Design the barrel round the impeller of a small waterjet. It holds a plastic wear ring and ties the pump's mounting plate to the stator behind it.

Measure aft from the floor of the plate's register, which is 174.1 mm in bore and 3 mm deep. The wear ring is 158.08 mm outside and 84.8 mm long, and must be a press fit. It shrinks in cold water and must then not turn; a 5.5 mm hole in its side, 15.8 mm from the datum, is there for that. The stator's front face comes at 84.8 mm, on a spigot 166 mm in diameter, with a shoulder at 90.8 mm.

Four M8 bolts pass outside the barrel, on a 132 mm square, and clamp the stack. The stator pushes forward with 2.7 kN. Inside is sea water at about 3 bar. Fifty a year.

Every surface that matters is round and concentric, so the barrel is turned from 6061 tube and anodised against the sea.

The bolts' inner sides lie 89.3 mm from the axis. An outside diameter of 174 mm fits the register and leaves 2.3 mm to them. The bore is 158 mm, 0.08 under the ring, which gives the press fit and an 8 mm wall. An M5 hole through that wall, 15.8 mm from the front, takes a screw whose tip enters the ring and stops it turning.

At the back a counterbore of 166.1 mm, 4 mm deep, centres the stator. The barrel ends at 88.8 mm, 2 mm short of the stator's shoulder, so the stator bears on the step and not on the barrel's end. The thrust there is 2,700 N on about 1,790 mm², or 1.5 MPa. The bolts' clamp passes through the same step and is far greater: at 10 kN a bolt it is 40 kN, and brings the step to about 24 MPa, a tenth of the 240 MPa at which 6061-T6 yields. The wall round the counterbore is 3.95 mm, and 3 bar stresses it to about 6 MPa. Small chamfers lead the parts in.

CAD program (CadQuery, mm):

```python
"""Impeller housing. z runs aft, and the floor of the plate's register lies at z = 10.2."""

import cadquery as cq

BED_GAP = 3.2
PLATE_T, SPIGOT, HOUSING_D, HOUSING_END, RING_D = 10, 3, 174, 99, 158
RING_SCREW_Z = 26
STATOR_Z = 95
STATOR_D = 166

PLATE_Z = BED_GAP + PLATE_T
HOUSING_Z = PLATE_Z - SPIGOT
HOUSING_OUTSIDE = [
    (HOUSING_D / 2 - 0.8, HOUSING_Z),
    (HOUSING_D / 2, HOUSING_Z + 0.8),
    (HOUSING_D / 2, HOUSING_END - 0.8),
    (HOUSING_D / 2 - 0.8, HOUSING_END),
]
HOUSING_INSIDE = [
    (RING_D / 2, HOUSING_Z),
    (RING_D / 2, STATOR_Z - 0.5),
    (RING_D / 2 + 0.5, STATOR_Z),
    (STATOR_D / 2 + 0.05, STATOR_Z),
    (STATOR_D / 2 + 0.05, HOUSING_END - 0.5),
    (STATOR_D / 2 + 0.55, HOUSING_END),
]

housing = (
    cq.Workplane("XZ")
    .polyline(HOUSING_OUTSIDE + HOUSING_INSIDE[::-1])
    .close()
    .revolve(360, (0, 0, 0), (0, 1, 0))
)

# its tip keeps the wear ring from turning when cold
ring_screw = cq.Workplane("XZ", origin=(0, 0, RING_SCREW_Z)).circle(5 / 2).extrude(-HOUSING_D)  # M5

result = housing.cut(ring_screw)
```
